We need the side supports for the camera of a 63 g quadcopter, one on each side; 60,000 a year.

Measure back from the frame plate's front edge and up from its top face. The plate is 2 mm thick. For each support it has an upright slot, 5.5 mm long and 1.7 mm wide with round ends, centred 17.1 mm back. The camera is 20 mm wide and fits between the two supports. Each side has one M1.6 thread, 3.9 mm back and 16.7 mm up, and the camera's tilt is set about it.

Keep clear of the battery tray, which starts 15 mm back and 13.2 mm up, and of a motor plug that crosses from 15 to 23 mm back, 3.6 mm up. In a crash the camera pushes each support rearward with 2.2 N at the screw. The joint to the plate is permanent.

The part is flat and thin, so I rout it from 1.5 mm phenolic laminate, which needs no mould.

A leg reaches 1.6 mm down the plate's front edge and stops the cheek from sliding back. A 3.2 mm tab enters the slot, and glue holds both. The crash moment is 2.2 x 16.7 = 37 N·mm. The heel ends over the slot and finds no plate there, so the cheek tips about the slot's front end, 17.1 - 5.5 / 2 = 14.35 mm behind the leg. That lifts the leg with only 37 / 14.35 = 2.6 N.

The tab's root corners have 0.6 mm radii, which a 1 mm cutter can follow, and the slot is long enough to take them. Behind the camera the cheek drops to 2.2 mm above the plate, so the motor plug passes 1.4 mm over it. Its sloping back edge stays about 4 mm ahead of the battery tray.

The screw hole is 1.8 mm, a clearance for M1.6. A 6 mm window lies below it.

The model, in FreeCAD:

```python
"""Cheek. Lies flat: its x runs back along the aircraft, its y upward. The plate's front edge, where the leg meets it, is at x = -33.6, and its top face at y = 11.8."""

import math
import FreeCAD as App
import Part
from FreeCAD import Vector

FRAME_Z = 9.8
FRAME_T = 2
FRAME_TOP = FRAME_Z + FRAME_T
CHEEK_T, CHEEK_TOP, CHEEK_FOOT = 1.5, 32.7, 10.2
TAB_Y = -16.5
TAB_L = 3.2
TAB_ROOT = 0.6
CHEEK_LEG = (-37, -33.6)  # front and back of the leg, which bears on the plate's front edge
CHEEK_CROWN = [(-14, FRAME_TOP, 0), (-14, 14, 0.8), (-20, 14, 1), (-21.4, 22, 3), (-25.9, CHEEK_TOP, 2), (-32.4, CHEEK_TOP, 2), (-35.6, 21, 2), (CHEEK_LEG[0], 18.5, 1.5)]
CHEEK_WINDOW, CHEEK_WINDOW_D = (-28.5, 19), 6
CAMERA_T = 4.2
CAMERA_TILT = 12
CAMERA_AT = App.Placement(Vector(0, -32.4, 25.7), App.Rotation(Vector(1, 0, 0), 90 - CAMERA_TILT))  # middle of its face; it looks along its z
CAMERA_PIVOT = (3.3, -CAMERA_T / 2)


def rounded(corners):
    """A flat outline through corners (x, y, radius)."""
    points = [Vector(x, y, 0) for x, y, radius in corners]
    arcs = []
    ends = []  # where the outline enters and leaves each corner
    for i, point in enumerate(points):
        radius = corners[i][2]
        if not radius:
            arcs.append(None)
            ends.append((point, point))
            continue
        back = (points[i - 1] - point).normalize()
        ahead = (points[(i + 1) % len(points)] - point).normalize()
        half = back.getAngle(ahead) / 2
        reach = radius / math.tan(half)
        start, end = point + back * reach, point + ahead * reach
        middle = point + (back + ahead).normalize() * (radius / math.sin(half) - radius)
        arcs.append(Part.Arc(start, middle, end).toShape())
        ends.append((start, end))
    edges = []
    for i, arc in enumerate(arcs):
        if arc:
            edges.append(arc)
        edges.append(Part.LineSegment(ends[i][1], ends[(i + 1) % len(ends)][0]).toShape())
    return Part.Face(Part.Wire(edges))


def camera_pivot():
    return CAMERA_AT.multVec(Vector(0, *CAMERA_PIVOT))


leg = [(CHEEK_LEG[0], CHEEK_FOOT, 1), (CHEEK_LEG[1], CHEEK_FOOT, 0.3), (CHEEK_LEG[1], FRAME_TOP, 0)]
tab = [(TAB_Y + way * TAB_L / 2, z, TAB_ROOT) for way, z in ((-1, FRAME_TOP), (-1, FRAME_Z), (1, FRAME_Z), (1, FRAME_TOP))]
relief = TAB_ROOT / math.sqrt(2)
pivot = camera_pivot()
cheek = rounded(leg + tab + CHEEK_CROWN).extrude(Vector(0, 0, CHEEK_T))
for x, y, radius in (
    (CHEEK_LEG[1] + relief, FRAME_TOP - relief, TAB_ROOT + 0.05),  # room for the plate's square edge
    (pivot.y, pivot.z, 1.8 / 2),  # M1.6 clearance
    (*CHEEK_WINDOW, CHEEK_WINDOW_D / 2),
):
    cheek = cheek.cut(Part.makeCylinder(radius, CHEEK_T + 2, Vector(x, y, -1)))

result = cheek
Part.show(result)
```
